Four identical posts hold up the mounting plate of a robot arm, inside a sheet-metal cabinet that must not carry any of the arm's load.

- Each post stands between two level steel faces, 316 mm apart, and is rigidly joined to both.
- The posts' centres form a rectangle of 315 × 150 mm, with the arm's upright axis in its middle.
- The arm's joints can react on the plate with up to 333 N m, about the upright axis or a level one.
- Under that torque no post head should move sideways by more than 0.2 mm, since the arm magnifies it.
- The lower faces are strips 50 mm wide.
- 240 posts a year, and no machining if it can be avoided.

Sideways stiffness decides the section. Each post is 174 mm from the arm's axis, so 333 N m puts 333 / (4 × 0.174) = 478 N on each head.

Square S235 tube, 40 × 40 × 2 mm, has a second moment of about 69,000 mm⁴ in both directions. With both ends held, the head moves 478 × 316³ / (12 × 206,000 × 69,000) = 0.09 mm, and bending stress stays under 30 MPa. Tilting torque over the 150 mm side adds about 1.1 kN along a post, only 4 MPa.

The 40 mm side leaves 5 mm of the strip free on each side for a weld. Mild steel tube is a stock section, so the part is a single square saw cut to 316 mm at each end, with no holes.

The model, in CadQuery:

```python
"""Frame post."""

import cadquery as cq

DECK_Z = 292
POST = 40
POST_WALL = 2
RUNNER_T = 8
ARM_PLATE_T = 10
TOP_Z = 630
TOP_T = 2
GASKET_FIT = 2
WALL_Z = TOP_Z - TOP_T - GASKET_FIT

POST_L = WALL_Z - ARM_PLATE_T - DECK_Z - RUNNER_T
BORE = POST - 2 * POST_WALL

bore = (
    cq.Workplane("XY")
    .rect(BORE, BORE)
    .extrude(POST_L)
    .edges("|Z")
    .fillet(POST_WALL)
)

result = (
    cq.Workplane("XY")
    .rect(POST, POST)
    .extrude(POST_L)
    .edges("|Z")
    .fillet(2 * POST_WALL)
    .cut(bore)
)
```
